- Ties the tops of a robot's two side frames together and gives the covers their upper fixing points.
- Datum: robot's middle; x left, y rearward, in mm. The part lies on the frames at height 465.
- Frames: M5 nuts at (±165, -135), (±165, 20), (±165, 155).
- Covers and posts, all M4 screwed from above: (±95, -220), (±181, ±70), (±176, 185), (±165, -50), (±165, 120), (±70, 264), (±85, 264).
- Sensor mast: nuts below, M4 screws passing through at (±24, -175).
- Keep open: x ±150, y -165 to 230, for bin, computer and handle; also x ±78 ahead of y -226, for a camera recess.
- Room inside the covers: x ±192, y -240 to 273, corners rounded at about 88.
- Load: about 6 kg of covers, with 3 g jolts in vans.
- 1,500 a year.

Sixteen M4 screws and posts end here, and covers come off for service, so I want threads in the part itself. A 4 mm S235 plate gives nearly six turns of M4, tapped straight into the laser-cut blank. Thinner sheet would need sixteen pressed-in nuts.

One closed ring is better than four bars. It sets the frames' spacing and the covers' upper fixing points in a single cut, so the seams depend on the laser and not on how the bars were bolted.

The outside follows the covers' rounded plan, about 382 x 508 mm, and stays just inside them. The opening is 302 x 400 mm with 6 mm corners. That leaves rails about 40 mm wide at the sides and rear, and a deeper one in front, cut back to y -226 for the camera recess.

The frame holes are 5.5 mm and the mast holes 4.5 mm, both clear. Jolts bring about 180 N shared over all the fixings, which is little for this section. Zinc plating finishes it.

CAD program (FreeCAD, mm):

```python
"""Top ring."""

import FreeCAD as App
import Part
from FreeCAD import Vector
import math

SKIN = [(30, 207, -263, 285), (330, 201.5, -253, 282), (580, 195.5, -233, 278)]  # height, half width, nose, tail
CORNER_R, NOSE_R, SIDE_R, TAIL_R, WIDEST_Y = 95, 900, 3000, 2000, 15
BAND_POSTS = [(165, -50), (165, 120)]
PLATE_INSET = 7.5
FRAME_X = 150
FRAME_HEADS = [(165, y) for y in (-135, 20, 155)]
RING_Z, RING_TOP = 465, 469
NOSE_LUGS_HIGH = [(x, -220) for x in (-95, 95)]
SIDE_LUGS_HIGH = [(181, -70), (181, 70)]
STRIP_LUGS_HIGH = [(176, 185)]
TRIM_LUGS = [(x, 264) for x in (-70, 70)]
COLLAR_LUGS = [(x, 264) for x in (-85, 85)]
DISPLAY_FEET = [(x, -175) for x in (-24, 24)]
M4 = 4.5
M5 = 5.5


def both(points):
    """The points and their mirror images across the robot's middle."""
    return [(side * p[0], *p[1:]) for side in (1, -1) for p in points]


def rect(u0, u1, v0, v1, r):
    """Block as thick as the ring, with rounded upright edges."""
    box = Part.makeBox(u1 - u0, v1 - v0, RING_TOP - RING_Z, Vector(u0, v0, RING_Z))
    upright = [e for e in box.Edges if e.BoundBox.ZLength > (RING_TOP - RING_Z) / 2]
    return box.makeFillet(r, upright)


def discs(centres, d):
    """Cylinders as thick as the ring."""
    return [Part.makeCylinder(d / 2, RING_TOP - RING_Z, Vector(x, y, RING_Z)) for x, y in centres]


def corner_centre(half, end, widest, corner_r, end_r):
    """Centre of the corner arc that touches both the crowned side and the crowned end."""
    way = 1 if end > 0 else -1
    a, b = Vector(half - SIDE_R, widest, 0), Vector(0, end - way * end_r, 0)
    ra, rb, span = SIDE_R - corner_r, end_r - corner_r, (b - a).Length
    run, u = (ra**2 - rb**2 + span**2) / (2 * span), (b - a).normalize()
    return a + u * run + Vector(-u.y, u.x, 0) * (way * math.sqrt(ra**2 - run**2)), a, b


def arc(p, q, r):
    """The short arc from p to q, bulging to the right of the way there."""
    chord = q - p
    rise = r - math.sqrt(r**2 - (chord.Length / 2) ** 2)
    out = Vector(chord.y, -chord.x, 0).normalize()
    return Part.Arc(p, (p + q) * 0.5 + out * rise, q).toShape()


def plan(z, half, nose, tail, inset=0):
    """The robot's outline from above: four crowned sides and four round corners."""
    front, side, nose_centre = corner_centre(half, nose, WIDEST_Y, CORNER_R, NOSE_R)
    rear, _, tail_centre = corner_centre(half, tail, WIDEST_Y, CORNER_R, TAIL_R)
    a, b = [front + (front - c).normalize() * (CORNER_R - inset) for c in (nose_centre, side)]
    c, d = [rear + (rear - c).normalize() * (CORNER_R - inset) for c in (side, tail_centre)]
    points = [Vector(p.x, p.y, z) for p in (a, b, c, d)]
    points += [Vector(-p.x, p.y, z) for p in points[::-1]]
    radii = [CORNER_R, SIDE_R, CORNER_R, TAIL_R, CORNER_R, SIDE_R, CORNER_R, NOSE_R]
    edges = [arc(p, q, r - inset) for p, q, r in zip(points, points[1:] + points[:1], radii)]
    return Part.Face(Part.Wire(edges))


def skin_row(z):
    """Half width, nose and tail of the skin at a height."""
    weights = [(z - b[0]) * (z - c[0]) / ((a[0] - b[0]) * (a[0] - c[0])) for a, b, c in (SKIN[k:] + SKIN[:k] for k in range(3))]
    return [sum(w * row[k] for w, row in zip(weights, SKIN)) for k in (1, 2, 3)]


ring = plan(RING_Z, *skin_row(RING_TOP), PLATE_INSET).extrude(Vector(0, 0, RING_TOP - RING_Z))
openings = [
    rect(-FRAME_X - 1, FRAME_X + 1, -168, 232, 6),
    rect(-78, 78, -260, -226, 6),  # room for the camera recess
]
openings += discs(both(FRAME_HEADS), M5)
openings += discs(NOSE_LUGS_HIGH + both(SIDE_LUGS_HIGH + STRIP_LUGS_HIGH + BAND_POSTS) + TRIM_LUGS + COLLAR_LUGS, 4)
openings += discs(DISPLAY_FEET, M4)

result = ring.cut(openings)
Part.show(result)
```
